- Blocks the weapon of a small combat robot outside the arena. It is pushed in from the left by hand, and pulled out before a bout.
- Datum: outer face of the left upright, on the pin's axis; distances run inward.
- Left upright: 9.5 mm thick, through hole 6.5 mm. Right upright: starts at 89.5 mm, blind hole 6.5 mm across and 7 mm deep.
- The weapon's ears cross the gap between the uprights. Its motor can press on the pin with 0.18 N m at 27 mm radius, about 7 N. If it starts by mistake, the ears first swing freely through up to 144°, or 2.5 rad, and strike the pin with up to 0.45 J.
- A knob outside the left upright has a socket 6.5 mm across and 8 mm deep.
- An O-ring, 4 mm bore and 1.5 mm cord, must snap through the left hole and keep the pin from shaking out.
- It doesn't count towards the robot's fighting mass.
- Three a year.

Held in both uprights, the pin is a beam on two supports and not a lever on one. Its length follows: 8 mm in the knob, 9.5 mm in the left upright, 80 mm across the gap and 6.5 mm in the right one, 104 mm in all. The tip stops 0.5 mm short of the hole's bottom, so the knob seats first.

Drawn 7075 rod of 6.35 mm suits the 6.5 mm holes as it comes, and only its ends and groove are turned. Even at mid-span, a steady 7 N bends it with just 6 MPa. The blow of a mistaken start is far harder. Taken at mid-span by the pin alone, a spring of 530 N/mm there, 0.45 J comes to 690 N and 550 MPa, over the 500 MPa or so at which 7075-T6 yields. Folding the pin there takes about 1,070 N, so the plain rod stops the weapon but may stay bent. The 4 mm neck at the O-ring's groove is weaker and lies close to one ear, and this sum doesn't cover it: before the pin is relied on, the weapon must be started against it in a closed test box, with the ears first turned back through the whole 144°. A pin that is bent or cracked is scrapped.

The O-ring's groove is 4 mm across at its floor and 2 mm wide, just behind the left upright. There the ring stands 7 mm across, against a 6.5 mm hole: enough to hold, and still pulled through by hand.

A 1.5 mm chamfer on the tip finds the far hole, which the user can't see well.

The part in CadQuery (millimetres):

```python
"""Lock pin. The knob's end lies at z = 0."""

import cadquery as cq

RAIL_T = 9.5
LEAD_IN = 0.4
LOCK_D, LOCK_L, LOCK_TIP = 6.35, 104, 1.5
LOCK_RING_BORE, LOCK_RING_CORD, LOCK_GROOVE_W = 4, 1.5, 2  # the O-ring snaps through the left upright and stands behind it
KNOB_DEPTH = 8
LOCK_GROOVE_AT = KNOB_DEPTH + RAIL_T + LOCK_RING_CORD / 2

groove = (
    cq.Workplane("XY", origin=(0, 0, LOCK_GROOVE_AT))
    .circle(LOCK_D)
    .circle(LOCK_RING_BORE / 2)
    .extrude(LOCK_GROOVE_W / 2, both=True)
)

result = (
    cq.Workplane("XY")
    .circle(LOCK_D / 2)
    .extrude(LOCK_L)
    .faces("<Z")
    .chamfer(LEAD_IN)
    .faces(">Z")
    .chamfer(LOCK_TIP)
    .cut(groove)
)
```
